A toothed cam in a rope clamp turns on this pin and loads it with 2,100 N, shared by two cheeks that fill the outer 3 mm at each end of a 14.5 mm hub, bored 7 mm. Along the pin from the frame's rear face, the frame has 7 mm bores from 0 to 5 mm and from 20 to 25 mm; behind the rear face lies a 1.5 mm plate with a 5.2 mm hole, countersunk at 90° to 7.2 mm on its far side. Webbing slides over that far side, a spring of 7.7 mm least bore works round the middle of the pin, and the clamp is used in rain and mud and never serviced. We need 8,000 a year.

The pin must never come loose and may not stand out behind, so it is a shoulder rivet, cold headed in 304 stainless and passivated.

The 6.9 mm shank runs freely in the 7 mm bores and leaves 0.4 mm all round to the tightest spring. Each cheek presses 4.3 mm inside the middle of its wall: 1,050 N x 4.3 mm on this shank is 139 MPa.

The shank is 25 mm long, so the 9 mm domed head rests on the front of the frame as the shoulder meets the plate. The shoulder has a 0.5 mm chamfer to find the bores. Behind it a 4.9 mm tail passes the plate and is spread into the countersink, flush, with no edge to cut the webbing.

The part in CadQuery (millimetres):

```python
"""Cam pivot."""

import math

import cadquery as cq

PLAY, EDGE_R = 0.1, 0.4
CHANNEL = 15  # takes EN 1891 and EN 892 rope of 8 to 13 mm
WALL = 5
OUTER = CHANNEL / 2 + WALL
PIVOT_HEAD = 9
PIVOT_DOME = 2.4
PIVOT_D = 7
PIVOT_TAIL = 5
LEAD, PIVOT_SUNK = 0.5, 1  # the pivot is chamfered to find its bores, and upset flush in the plate under the instep strap
PLATE_T = 1.5


def flush_tail(upset):
    """The pivot's tail: spread into the plate's countersink, or still straight and pointed, with the same volume."""
    r, spread = (PIVOT_TAIL - PLAY) / 2, PIVOT_SUNK + 1.5 * PLAY
    if upset:
        cone = cq.Solid.makeCone(r + spread, r, spread, pnt=cq.Vector(0, 0, -PLATE_T))
        return cq.Workplane("XY").circle(r).extrude(-PLATE_T).union(cq.Workplane(obj=cone))
    straight = PLATE_T + spread**2 * (r + spread / 3) / r**2 + LEAD**2 / r
    return cq.Workplane("XY").circle(r).extrude(-straight).faces("<Z").edges().chamfer(LEAD)


upset = True
head = PIVOT_HEAD
dome = PIVOT_DOME
d = PIVOT_D - PLAY
length = 2 * OUTER
tail = flush_tail(upset)
lead = LEAD

# the dome is a spherical cap, level at its top
rise = dome - EDGE_R
dome_r = ((head / 2) ** 2 + rise**2) / (2 * rise)
half = math.atan2(rise, head / 2)
dome_mid = (dome_r * math.sin(half), length + dome - dome_r * (1 - math.cos(half)))

rivet = (
    cq.Workplane("XZ")
    .moveTo(0, 0)
    .lineTo(d / 2, 0)
    .lineTo(d / 2, length)
    .lineTo(head / 2, length)
    .lineTo(head / 2, length + EDGE_R)
    .threePointArc(dome_mid, (0, length + dome))
    .close()
    .revolve(360, (0, 0, 0), (0, 1, 0))
)
if lead:
    rivet = rivet.faces("<Z").edges().chamfer(lead)

result = rivet.union(tail)
```
